Between the cheeks of a robot's wrist fork swings a housing that carries the last motor and reducer, and through them a 150 kg load. From the wrist centre, in mm (x toward the tool, y along the swing axis), the reducer seats at x 126 on a 150 register with 16 M8 on 172, the 100-square motor comes from behind to x 85 (80 pilot, four M6 on 115, 160 long), and a journal on each side enters a 100 register with its floor at y ±77, held by ten M12 class 12.9 screws on 72 that reach 16 mm in; the motor's cable leaves through the journal at +y. It swings 130° each way with up to 2,300 N m, inside a 170 radius, between cheeks 206 apart that close to 176 round the journals. Yearly need: 1,500, for dusty halls.

The journal screws decide the material. Behind each journal floor only 16 mm of wall is left before the motor's room, 1.3 times the thread's diameter. That suits ductile iron, where aluminium would want longer threads.

The piece is a sand-cast box, faced on four sides.

- A room 122 mm square opens to the rear, so the motor goes in complete. A faced rim with four M6 threads takes a hood over its end.
- The nose widens to 194 mm for the reducer's screws, which leaves 6 mm to each cheek. Its edge swings at 159 mm, inside the 170.
- The journal faces stand at ±85, 3 mm clear of the fork's bosses.
- A 44 mm hole through the +y floor lets the cable into the journal.
- The reducer's register is cast in 8 mm undersize; the shallow journal registers are cut from solid.

The part in CadQuery (millimetres):

```python
"""Tilt housing."""

import math
import cadquery as cq

WRIST_LENGTH = 200
STOCK = 4  # machining stock on castings
LEAD, BREAK = 1, 0.5  # lead-in chamfer; chamfer of a cut edge that a hand meets
PITCH = {6: 1, 8: 1.25, 12: 1.75}
TAP_DRILL = {6: 5, 8: 6.8, 12: 10.2}
CENTRE = [(0, 0)]


def polar(radius, angle):
    return radius * math.cos(math.radians(angle)), radius * math.sin(math.radians(angle))


def ring(circle, count, first=0):
    return [polar(circle / 2, first + 360 * k / count) for k in range(count)]


def oblong(level, width, height, r):
    """A rounded rectangle across the X axis; width along Y, height along Z."""
    u, v = width / 2, height / 2
    a, b = u - r, v - r
    m = r * math.sqrt(0.5)
    return (
        cq.Workplane("YZ", origin=(level, 0, 0))
        .moveTo(a, -v)
        .threePointArc((a + m, -b - m), (u, -b))
        .lineTo(u, b)
        .threePointArc((a + m, b + m), (a, v))
        .lineTo(-a, v)
        .threePointArc((-a - m, b + m), (-u, b))
        .lineTo(-u, -b)
        .threePointArc((-a - m, -b - m), (-a, -v))
        .close()
    )


def cutter(*side):
    """Revolves corners (radius, level) about Z; level 0 is the face that is cut."""
    return cq.Workplane("XZ").polyline([(0, 0.5), *side]).close().revolve(360, (0, 0, 0), (0, 1, 0)).val()


def tip(d):
    return d / 2 * math.tan(math.radians(20))


def bore(d, depth):
    """A bore for a fit, with its lead-in chamfer."""
    r = d / 2
    return cutter((r + LEAD + 0.5, 0.5), (r, -LEAD), (r, -depth), (0, -depth))


def tap(d, depth):
    drill_d, deep = TAP_DRILL[d], depth + 2 * PITCH[d]
    return cutter((d / 2, 0.5), (d / 2, -depth), (drill_d / 2, -depth), (drill_d / 2, -deep), (0, -deep - tip(drill_d)))


def ream(d, depth):
    deep = depth + 1
    return cutter((d / 2, 0.5), (d / 2, -deep), (0, -deep - tip(d - 0.15)))


def drill(d, depth):
    return cutter((d / 2, 0.5), (d / 2, -depth), (0, -depth - tip(d)))


def tools(face, tool, places=CENTRE):
    """The tool at each place on a workplane."""
    return face.pushPoints(places).eachpoint(lambda at: tool.moved(at), True)


MOTOR_SIDE, MOTOR_PILOT, MOTOR_CIRCLE, MOTOR_SCREW = 100, 80, 115, 6
REDUCER_CASE, REDUCER_SEAT, REDUCER_MOTOR = 150, 40, 81
CASE_HOLES, CASE_SCREW = ring(172, 16, 11.25), 8

TILT_SIDE = 85
TOOL_FLANGE_THICK, TILT_RIM = 34, 194
OUTPUT_6 = WRIST_LENGTH - TOOL_FLANGE_THICK
TILT_NOSE, MOTOR_6_SEAT, TILT_BACK = OUTPUT_6 - REDUCER_SEAT, OUTPUT_6 - REDUCER_MOTOR, -82
JOURNAL, JOURNAL_SEAT, JOURNAL_SCREWS = 100, TILT_SIDE - 8, ring(72, 10, 18)
TILT_LID, TILT_LID_SCREWS, MOTOR_ROOM = 144, ring(164, 4, 45), MOTOR_SIDE + 16

# casting
sections = [
    oblong(TILT_BACK - STOCK, TILT_LID + 2, TILT_LID + 2, 31),
    oblong(0, 156, 168, 44),
    oblong(60, 160, 176, 56),
    oblong(104, 180, 180, 84),
]
body = cq.Workplane(obj=cq.Solid.makeLoft([section.val() for section in sections]))

nose = (
    cq.Workplane("XY")
    .polyline([
        (80, 0),
        (80, 78),
        (102, TILT_RIM / 2),
        (TILT_NOSE - BREAK, TILT_RIM / 2),
        (TILT_NOSE, TILT_RIM / 2 - BREAK),
        (TILT_NOSE, 0),
    ])
    .close()
    .revolve(360, (0, 0, 0), (1, 0, 0))
    .edges(cq.selectors.NearestToPointSelector((102, 0, 0)))
    .fillet(12)
)

journals = (
    cq.Workplane("XY")
    .polyline([
        (0, -TILT_SIDE - STOCK),
        (61, -TILT_SIDE - STOCK),
        (70, -60),
        (70, 60),
        (61, TILT_SIDE + STOCK),
        (0, TILT_SIDE + STOCK),
    ])
    .close()
    .revolve(360, (0, 0, 0), (0, 1, 0))
)

room_start, room_end = TILT_BACK - 10, MOTOR_6_SEAT - STOCK
housing = (
    body.union(nose)
    .union(journals)
    .cut(oblong(room_start, MOTOR_ROOM + 6, MOTOR_ROOM + 6, 35).extrude(room_end - room_start))
)

# reducer register and screws
nose_face = cq.Workplane("YZ", origin=(TILT_NOSE, 0, 0))
housing = housing.cut(tools(nose_face, bore(REDUCER_CASE, 23)))
housing = housing.cut(tools(nose_face, tap(CASE_SCREW, 16), CASE_HOLES))

# lid face and screws
lid_face = cq.Workplane("ZY", origin=(TILT_BACK, 0, 0))
housing = housing.cut(oblong(TILT_BACK - STOCK - 1, TILT_LID + 12, TILT_LID + 12, 36).extrude(STOCK + 1))
housing = housing.cut(tools(lid_face, tap(6, 15), TILT_LID_SCREWS))

# motor seat, pilot, pinion passage and screws
motor_face = cq.Workplane("ZY", origin=(MOTOR_6_SEAT, 0, 0))
housing = housing.cut(oblong(MOTOR_6_SEAT - STOCK - 1, MOTOR_ROOM, MOTOR_ROOM, 32).extrude(STOCK + 1))
housing = housing.cut(tools(motor_face, bore(MOTOR_PILOT, 5)))
housing = housing.cut(cq.Workplane("YZ", origin=(MOTOR_6_SEAT, 0, 0)).circle(40 / 2).extrude(24))
housing = housing.cut(tools(motor_face, tap(MOTOR_SCREW, 1.5 * MOTOR_SCREW + 2), ring(MOTOR_CIRCLE, 4, 45)))

# journal faces, registers and screws
for s in (1, -1):
    side_face = cq.Workplane(cq.Plane((0, s * TILT_SIDE, 0), (1, 0, 0), (0, s, 0)))
    seat_face = cq.Workplane(cq.Plane((0, s * JOURNAL_SEAT, 0), (1, 0, 0), (0, s, 0)))
    housing = housing.cut(side_face.circle(132 / 2).extrude(STOCK + 1))
    housing = housing.cut(tools(side_face, bore(JOURNAL, TILT_SIDE - JOURNAL_SEAT)))
    housing = housing.cut(tools(seat_face, tap(12, JOURNAL_SEAT - 55), JOURNAL_SCREWS))

# cable way
housing = housing.cut(cq.Workplane("ZX", origin=(0, 58, 0)).circle(44 / 2).extrude(JOURNAL_SEAT + 0.5 - 58))

# one of a pair of reamed holes on the two sides of a joint; at the axis's zero they stand in line and take the calibration gauge
housing = housing.cut(tools(cq.Workplane("XY", origin=(0, 0, 85)), ream(6, 7), [(0, 30)]))
housing = housing.cut(tools(cq.Workplane("XY", origin=(0, 0, 97)), ream(6, 7), [(TILT_NOSE - 9, 0)]))

# tooling holes: they hold a casting down while it is machined
housing = housing.cut(
    tools(cq.Workplane("YZ", origin=(TILT_NOSE + STOCK, 0, 0)), drill(6.6, TILT_NOSE + STOCK - 84), ring(181, 2))
)

result = housing
```
